The hot valve of a basin faucet needs a cover that closes its chamber, guides the rising stem and can be removed with a hand tool. Take the top face of the body's collar as zero.

- Collar: 24 mm across, M18 × 1 thread to 9 mm deep. A 0.8 mm fibre washer, 18.2 × 22 mm, lies on it and is squeezed by about 0.1 mm.
- Stem: right-hand stub trapezoidal thread, 13 mm across, 1 mm deep, 3 mm lead, lying from -7 to +1 mm when shut. Above it is a 9.92 mm shaft, with a 1.5 mm O-ring in a 7.6 mm groove centred at 8.5 mm.
- Stem travel is 3 mm upwards. The part must stop the stem's 16 mm cup, whose top is at -11.5 mm when shut.
- The knob leaves a room 29 mm across and 15.5 mm high, and may sink 2 mm.
- Forced handle: 5.1 N m. Water: 8.6 bar.
- Yearly need: 60,000.

The cup rises to -8.5 mm, so the foot ends there and forms the opening stop. Brass hexagon bar saves milling flats, and 22 mm across flats matches the washer and a common socket.

Inner thread and seal bore are cut in one chucking so that they run true to each other. The thread holds 7.2 mm of the stem's when shut and 4.2 mm when open. Above it, a 13.6 mm relief takes the stem's thread as it rises, and a cone leads the O-ring into the 10 mm bore, where it is squeezed by 20%. The top ends 13.2 mm above the collar, so the knob can sink 2 mm.

I tighten the bonnet to 20 N m, well above the 5.1 N m that could loosen it. That pulls with about 20 / (0.2 × 0.018) = 5.6 kN, or 72 MPa in the neck between thread and hexagon.

The model, in CadQuery:

```python
"""Hot bonnet. Z = 0 is the underside of its hexagon, 0.71 mm above the top face of the collar.
COLLAR_Z, LAND_Z, STEM_Z and BONNET_Z are heights above the body's lower rim."""

from math import cos, radians, tan
import cadquery as cq

BONNET = (18, 1)
COLLAR_Z = 29
LAND_Z = 9
SEAT_LIP = 3.4
WASHER_T = 3
WASHER_SQUEEZE = 0.4
STEM_Z = LAND_Z + SEAT_LIP + WASHER_T - WASHER_SQUEEZE
CUP_BACK = 2.5
STEM_THREAD, LEAD, THREAD_H, FLANK = 13, 3, 1, 15  # stub trapezoid with a lead angle of 4.5 degrees
CREST_PLAY = 0.15
FLANK_PLAY = 0.08
GROOVE_Z = 5
TURN = 360
LIFT = LEAD * TURN / 360
RING_T = 0.8
RING_SQUEEZE = 0.09
BONNET_Z = COLLAR_Z + RING_T - RING_SQUEEZE
BONNET_FOOT = STEM_Z + CUP_BACK + LIFT - BONNET_Z  # the cup meets it when the valve is fully open
BONNET_AF, HEX_H, BONNET_H, BONNET_TOP_D = 22, 7, 12.5, 15
BONNET_NECK, BONNET_NECK_L, PILOT_H, BONNET_BORE = 16.6, 2.6, 0.6, 10
RELIEF_D, RELIEF_FROM, RELIEF_TO, BORE_FROM = 13.6, -0.5, 4, 5
MARK_D, MARK_Z, MARK_W = 23.5, 2.5, 1.5  # notched corners mark the left-hand thread


def turned(outline):
    """A solid of revolution about Z from (radius, z) corners."""
    return cq.Workplane("XZ").polyline(outline).close().revolve(360, (0, 0, 0), (0, 1, 0))


def groove_width(radius, inside):
    """Width of the stem thread's groove at a radius."""
    rise = radius - (STEM_THREAD - THREAD_H) / 2
    return LEAD / 2 + FLANK_PLAY + 2 * tan(radians(FLANK)) * (-rise if inside else rise)


def thread_turn(inside, left):
    """One turn of the groove of the stem's thread, or of the bonnet's."""
    major, minor = STEM_THREAD / 2, STEM_THREAD / 2 - THREAD_H
    floor, mouth = (major + CREST_PLAY, minor - 0.3) if inside else (minor - CREST_PLAY, major + 0.3)
    helix = cq.Workplane(obj=cq.Wire.makeHelix(LEAD, LEAD, major, lefthand=left))
    return (
        cq.Workplane("XZ")
        .polyline([(r, side * groove_width(r, inside) / 2) for r, side in ((floor, -1), (mouth, -1), (mouth, 1), (floor, 1))])
        .close()
        .sweep(helix, isFrenet=True)
    )


left = False

thread, neck, flat, top = BONNET[0] / 2, BONNET_NECK / 2, BONNET_AF / 2, BONNET_TOP_D / 2
nut, relief, bore = STEM_THREAD / 2 - THREAD_H, RELIEF_D / 2, BONNET_BORE / 2
bonnet = turned([(nut, BONNET_FOOT), (thread - 0.7, BONNET_FOOT), (thread, BONNET_FOOT + 0.7), (thread, -BONNET_NECK_L), (neck, -BONNET_NECK_L),
                 (neck, -PILOT_H), (thread, -PILOT_H), (thread, 0), (flat + 2, 0), (flat + 2, HEX_H - 1.2), (flat - 0.2, HEX_H), (top, HEX_H), (top, BONNET_H - 0.5),
                 (top - 0.5, BONNET_H), (bore, BONNET_H), (bore, BORE_FROM), (nut, RELIEF_TO), (relief, RELIEF_TO), (relief, RELIEF_FROM), (nut, RELIEF_FROM)])
hexagon = (
    cq.Workplane("XY")
    .polygon(6, BONNET_AF / cos(radians(30)))  # for a 22 mm socket
    .extrude(-BONNET_FOOT + BONNET_H, both=True)
)
bonnet = bonnet.intersect(hexagon)

first = STEM_Z + GROOVE_Z - 1.5 * LEAD - BONNET_Z  # its groove lies half a lead from the stem's
groove = thread_turn(True, left)
for k in range(5):
    bonnet = bonnet.cut(groove.translate((0, 0, first + k * LEAD)))

if left:
    bonnet = bonnet.cut(turned([(MARK_D / 2, MARK_Z), (MARK_D, MARK_Z), (MARK_D, MARK_Z + MARK_W), (MARK_D / 2, MARK_Z + MARK_W)]))

result = bonnet
```
